A refrigerator door closes itself by pressing a roller on a fixed cam. This part carries the roller and passes the spring's force to it.

Origin at the roller's centre, x toward the cam. The roller is a ball bearing, 13 mm outside, 5 wide, 4 bore, on a 4 x 12 mm steel pin that is upright when the door hangs. It must stand clear toward the cam.

The part slides along x in a plastic channel 14.5 high, closed by a steel plate. The channel is 14.6 wide at the plate and, with its draft, 14.35 at the roof. The spring, 13.6 mm outside and 11.4 mean diameter, bears on its far end at x -31.5. The force is 158 N with the door shut and 214 N at most; travel is 7 mm. Expect 125,000 openings, without added grease, at room temperature. We make 3,000 a year, one in each door.

It slides dry for 125,000 strokes, so the material is acetal, which has low friction and wears little against the channel and the steel plate. It is moulded.

The body is 14 mm square and 36 long. That leaves 0.3 mm play at each side by the plate and 0.17 mm at the channel's roof, and a length 2.6 times the width helps to keep it from tilting and jamming.

A 6.4 mm slot, open at the front, takes the 5 mm bearing with 0.7 mm free each side. The body ends at x 4.5, so the roller stands 2 mm proud. The pin is pressed into a 3.95 mm hole, drilled and reamed after moulding, which saves a slide in the tool. It bears on 2.8 mm in each cheek: 214 / (2 x 2.8 x 4) = 10 MPa, low for acetal.

A second pocket, 17 x 7 mm, cores out the thick middle. The spring's force passes through the 3.5 mm walls beside it.

CAD program (OpenSCAD, mm):

```openscad
// Plunger. About its roller, whose pin lies along y; z is across the door.

$fn = 96;

PIN_SEAT = 3.95;
CAM_HIGH = 17;
ROLLER_D = 13;
PLUNGER_S = 14;
ROLLER_X = -CAM_HIGH - ROLLER_D / 2;
PLUNGER_END = -55;

eps = 0.01;

s = PLUNGER_S;
tail = PLUNGER_END - ROLLER_X;

// A drafted block that stands on at and narrows away from it; a negative h hangs down.
// over lengthens it at both ends, along the same drafted sides.
module block(w, d, h, at = [0, 0, 0], r = 0, draft = 0.5, over = 0) {
    height = abs(h) + 2 * over;
    grow = over * tan(draft);
    shrink = (abs(h) + over) * tan(draft);

    translate(at)
        rotate([h > 0 ? 0 : 180, 0, 0])
            translate([0, 0, -over])
                if (r > 0)
                    hull()
                        for (x = [-1, 1], y = [-1, 1])
                            translate([x * (w / 2 - r), y * (d / 2 - r), 0])
                                cylinder(h = height, r1 = r + grow, r2 = r - shrink);
                else
                    linear_extrude(height = height,
                                   scale = [(w - 2 * shrink) / (w + 2 * grow),
                                            (d - 2 * shrink) / (d + 2 * grow)])
                        square([w + 2 * grow, d + 2 * grow], center = true);
}

module plunger() {
    difference() {
        block(4.5 - tail, s, s, [(4.5 + tail) / 2, 0, -s / 2]);

        // roller slot, open at the front
        block(15, 6.4, -s, [0, 0, s / 2], over = eps);

        // window towards the tail
        block(17, 7, -s, [tail + 12, 0, s / 2], r = 1, over = eps);

        // pin seat
        rotate([90, 0, 0])
            cylinder(d = PIN_SEAT, h = s + 2 * eps, center = true);
    }
}

plunger();
```
